On three of our robot's motors a toothed belt could walk off the open end of its pulley. Please design what keeps it on.

The pulley is aluminium, 49.8 mm over its teeth, with a 10.5 mm toothed face for a 9 mm belt. The belt's back stands 1.7 mm above the teeth. At the open end is a plain spigot, 40.09 mm in diameter and 1.5 mm long. The teeth are milled through that end, so your part goes on afterwards and then stays for good. The pulley runs at up to 6,000 rpm in a dry, closed case, and nothing may stand beyond the spigot's end. 900 a year.

The belt's back runs at 49.8 + 2 × 1.7 = 53.2 mm, so a plain ring of 55 mm stands 0.9 mm above it and stops it from climbing over. The ring is 1.5 mm thick and ends flush with the spigot.

It is pressed on. The bore is 40 mm, 0.09 mm under the spigot. Even if only the ring stretched, that would be 0.09 / 40 × 69,000 = 155 MPa, which 6061-T6 takes without yielding. No screws are needed, and there would be no room for their heads.

Rings are turned from tube and parted off, then tumbled and anodised. The bore has a 0.2 mm chamfer to start the press. The rim has 0.6 mm on the belt's side, so that a belt touching it is led back and not cut.

The part in build123d (millimetres):

```python
"""Pulley flange."""

from build123d import *

X = Vector(1, 0, 0)
Y = Vector(0, 1, 0)


def facing(out, x=0, y=0, z=0):
    """The plane through a point that looks along out."""
    return Plane((x, y, z), x_dir=Y if abs(out.X) > 0.99 else X - out * out.X, z_dir=out)


PITCH = {3: 0.5, 4: 0.7, 5: 0.8, 6: 1, 8: 1.25, 10: 1.5, 12: 1.75, 16: 2}
RUN_OUT = 2.5  # pitches of drilled hole under a blind thread
PULLEY_FACE = 10.5
PULLEY_END = 12
PULLEY_SPIGOT = 40
PULLEY_FLANGE = [(PULLEY_SPIGOT, PULLEY_FACE, 0.2), (55, PULLEY_FACE, 0.6), (55, PULLEY_END), (PULLEY_SPIGOT, PULLEY_END)]  # on the motors' pulleys, to keep the belts on


def broken(profile):
    """A turned outline with its chamfers drawn out, as (radius, z)."""
    points, result = [Vector(c[0] / 2, c[1]) for c in profile], []
    for k, (corner, p) in enumerate(zip(profile, points)):
        near = (points[k - 1], points[(k + 1) % len(points)])
        result += [p + (q - p).normalized() * corner[2] for q in near] if len(corner) > 2 else [p]
    return [(p.X, p.Y) for p in result]


def flat(outline):
    """A face from corners, rounded where they have a radius."""
    points = [c[:2] for c in outline]
    area = sum(a[0] * b[1] - a[1] * b[0] for a, b in zip(points, points[1:] + points[:1]))
    with BuildSketch() as sketch:
        Polygon(*(points if area > 0 else points[::-1]), align=None)
        for x, y, radius in (c for c in outline if len(c) > 2):
            fillet(sketch.vertices().sort_by_distance((x, y, 0))[0], radius)
    return sketch.sketch


def turned(profile, at=Plane.XY, mode=Mode.ADD):
    """Revolves a turned outline about a plane's normal."""
    revolve(Plane(at.origin, at.x_dir, -at.y_dir) * flat(broken(profile)), Axis(at.origin, at.z_dir), mode=mode)


def unreamed(d):
    """The stock drill that goes before a reamer."""
    return d - (0.2 if d <= 13 else 0.5)


def hole_steps(holes):
    """Diameters and depths of a hole; a port is a short thread with its tap drill carried through."""
    if holes.kind == "port":
        return [(holes.d, 1.5 * holes.d), (round(holes.d - PITCH[holes.d], 1), holes.depth)]
    if holes.kind == "tap" and not holes.through:
        return [(holes.d, holes.depth), (round(holes.d - PITCH[holes.d], 1), holes.depth + RUN_OUT * PITCH[holes.d])]
    if holes.kind == "ream" and not holes.through:
        return [(holes.d, holes.depth), (unreamed(holes.d), holes.depth + 1)]
    return [(holes.d, holes.depth)]


def drilled(*patterns):
    tools = []
    for holes in patterns:
        profile = [(0, 0)]
        for d, depth in hole_steps(holes):
            profile += [(d, profile[-1][1]), (d, -depth)]
        with BuildPart() as hole:
            turned(profile + [(0, profile[-1][1])])
        tools += [facing(holes.out, *spot) * hole.part for spot in holes.spots]
    add(tools, mode=Mode.SUBTRACT)


def make_round(profile, *holes):
    with BuildPart() as piece:
        turned(profile)
        if holes:
            drilled(*holes)
    return piece.part


result = make_round(PULLEY_FLANGE)
```
